- Turns one jaw of a small shear and drives the other jaw's gear the opposite way at equal speed. Each machine has two shears with one such gear each: 20 a year.
- Datum: the servo's axis, and the jaw's face on the servo side.
- Mating gear: module 1, axis 36 mm away, backlash 0.06 mm in all.
- Jaw: 8 mm thick with a 20 mm bore, and three M3 threads on a 26 mm circle.
- Servo horn: its face is 6 mm from the datum. It is a 19 mm disc with a boss 8 mm across and 3 high, and M3 threads 7 mm either side of the axis.
- The horn's screws go in from the jaw's far side, and their heads may not stand out of it.
- Torque 2.5 N m at stall. Outdoors, with plant sap; low mass matters.

Equal speeds at 36 mm between axes mean 36 teeth of module 1. The teeth fill the 6 mm between jaw and horn. If the second jaw jams, the full 2.5 N m puts 2.5 / 0.018 = 139 N on one tooth, and 139 / (6 × 1 × 0.38) = 61 MPa. Aluminium 7075-T6 carries that easily and is light.

A hub of 19.98 mm centres the jaw. It is 6 mm long in an 8 mm jaw, so the 1.65 mm heads of the horn's screws sit below the surface. The 8.02 mm bore fits the horn's boss. Three 3.4 mm holes take the jaw's screws, whose heads fit between the horn and the tooth roots.

The blank is turned and reamed, then hobbed on its bore so the teeth run true to it. Hard anodising 40 µm thick thickens each tooth by about 40 µm. Over two gears that exceeds the backlash, but the teeth need the coat: the mating gear is 7075 too, and bare aluminium galls on aluminium. So both gears are hobbed with teeth 0.04 mm thinner than drawn, and the coat brings them to size. It also adds 0.04 mm to the hub and takes as much from the bore, so before coating the hub is turned to 19.94 mm and the bore reamed to 8.06 mm. Some pairs may still bind until the servo is shifted.

The model, in CadQuery:

```python
"""Drive gear."""

import math
import cadquery as cq

CLEAR = {3: 3.4, 4: 4.5, 5: 5.5, 6: 6.6, 8: 9, 10: 11}  # ISO 273 medium
PIN_PLAY = 0.02
JAW_MODULE, JAW_TEETH, BACKLASH, GEAR_T, GEAR_HUB, GEAR_PCD = 1, 36, 0.06, 6, 20, 26
JAW_Y = JAW_MODULE * JAW_TEETH / 2
DRIVE_HUB_L = 6
HORN_BOSS = 8
HORN_SCREWS = [(0, -7), (0, 7)]


def sin(angle):
    return math.sin(math.radians(angle))


def cos(angle):
    return math.cos(math.radians(angle))


def tan(angle):
    return math.tan(math.radians(angle))


def polar(r, angle):
    return r * cos(angle), r * sin(angle)


def gear_outline():
    """Involute teeth, each flank as one arc, with a tooth on the x axis."""
    base, root, tip = JAW_Y * cos(20), JAW_Y - 1.25 * JAW_MODULE, JAW_Y + JAW_MODULE

    def flank(r, middle, side):
        roll = math.acos(min(base / r, 1))
        return polar(r, middle + side * math.degrees((math.pi * JAW_MODULE - BACKLASH) / (4 * JAW_Y) + tan(20) - math.radians(20) - math.tan(roll) + roll))

    outline = cq.Workplane("XY").moveTo(*flank(root, 0, -1))
    for k in range(JAW_TEETH):
        middle, following = 360 * k / JAW_TEETH, 360 * (k + 1) / JAW_TEETH
        outline = (
            outline.threePointArc(flank(JAW_Y, middle, -1), flank(tip, middle, -1))
            .threePointArc(polar(tip, middle), flank(tip, middle, 1))
            .threePointArc(flank(JAW_Y, middle, 1), flank(root, middle, 1))
        )
        if k < JAW_TEETH - 1:
            outline = outline.lineTo(*flank(root, following, -1))
    return outline.close()


def jaw_gear(z0, z1):
    """The teeth, on a hub that pilots the jaw."""
    hub = (
        cq.Workplane("XY", origin=(0, 0, z0))
        .circle((GEAR_HUB - PIN_PLAY) / 2)
        .extrude(z1 - z0)
        .faces("<Z")
        .chamfer(0.3)
    )
    return (
        gear_outline()
        .extrude(GEAR_T)
        .union(hub)
        .faces(">Z")
        .workplane(origin=(0, 0, 0))
        .polarArray(GEAR_PCD / 2, 0, 360, 3)
        .hole(CLEAR[3])
    )


result = (
    jaw_gear(-DRIVE_HUB_L, GEAR_T)
    .faces(">Z")
    .workplane(origin=(0, 0, 0))
    .hole(HORN_BOSS + PIN_PLAY)
    .pushPoints(HORN_SCREWS)
    .hole(CLEAR[3])
)
```
